- Gives the balancing machine metal to take away at each end of a motor's rotor, which is balanced on its shaft.
- Need: 600 a year, two per motor.
- Datum: end face of the rotor's steel stack.
- Shaft seat: 22.05 mm, running 14 mm out to a shoulder at one end of the rotor.
- The rotor's cast end ring stands out 6 mm and has a 27.6 mm bore. It is soft aluminium and must not be pressed on.
- Round it all lies the winding head: 40 mm inside, standing out 17 mm, with 3 mm of air to any metal.
- Speed 12,000 rpm; about 1.5 kg turns; grade G1.
- The rotor's heat reaches it, and it must never creep on the shaft.

G1 at 12,000 rpm allows 1 / 1,257 mm of offset, which for 1.5 kg is 1.2 g·mm. That is what may stay; what must go depends on how the rotor starts. If its mass lies 0.01 mm off centre, that is 15 g·mm, or 7.5 at each end when shared evenly. One hole 3 mm wide and 3 deep in a steel rim at 15 mm radius takes out 2.5 g·mm. Four of them, 30° apart, take out 8.4, and a shallower last hole trims that, so a small ring is enough.

I turn it from C45, with hub, rim and reamed bore in one holding so that it adds no error of its own. The bore is 22 mm on a 22.05 seat. Shrunk on hot, it needs no key or screw that would upset the balance.

The hub is 27 mm across and slips inside the cast end ring to bear on the steel stack. At 7 mm out, 1 mm clear of the end ring, it steps up to a 33 mm rim. That leaves 3.5 mm to the winding. The rim is 7 mm wide and fills the seat to its 14 mm, with 5.5 mm of depth to drill into.

The model, in build123d:

```python
"""Balance ring. Its hub bears on the rotor's stack with z = 0. Its rim is drilled as the balancing machine finds; the holes are left out"""

from build123d import *

ROTOR_BORE = 22
END_RING_L = 6
BALANCE_D, BALANCE_HUB_D, BALANCE_L = 33, 27, 14


class Round(float):
    """Marks a corner of a section that is rounded rather than chamfered."""


def half_section(*corners):
    """The sketch of a round piece: corners (diameter, z), with a chamfer or a Round as third number."""
    with BuildSketch(Plane.XZ) as sketch:
        with BuildLine():
            Polyline(*[(d / 2, z) for d, z, *_ in corners], close=True)
        make_face()
        for d, z, size in (corner for corner in corners if len(corner) == 3):
            vertex = sketch.vertices().sort_by_distance((d / 2, z, 0))[0]
            (fillet if isinstance(size, Round) else chamfer)(vertex, float(size))
    return sketch.sketch


disc = END_RING_L + 1
with BuildPart() as ring:
    revolve(half_section(
        (ROTOR_BORE, 0, 0.6), (BALANCE_HUB_D, 0, 0.3), (BALANCE_HUB_D, disc), (BALANCE_D, disc, 0.3), (BALANCE_D, BALANCE_L, 0.3), (ROTOR_BORE, BALANCE_L, 0.6)), Axis.Z)

result = ring.part
```
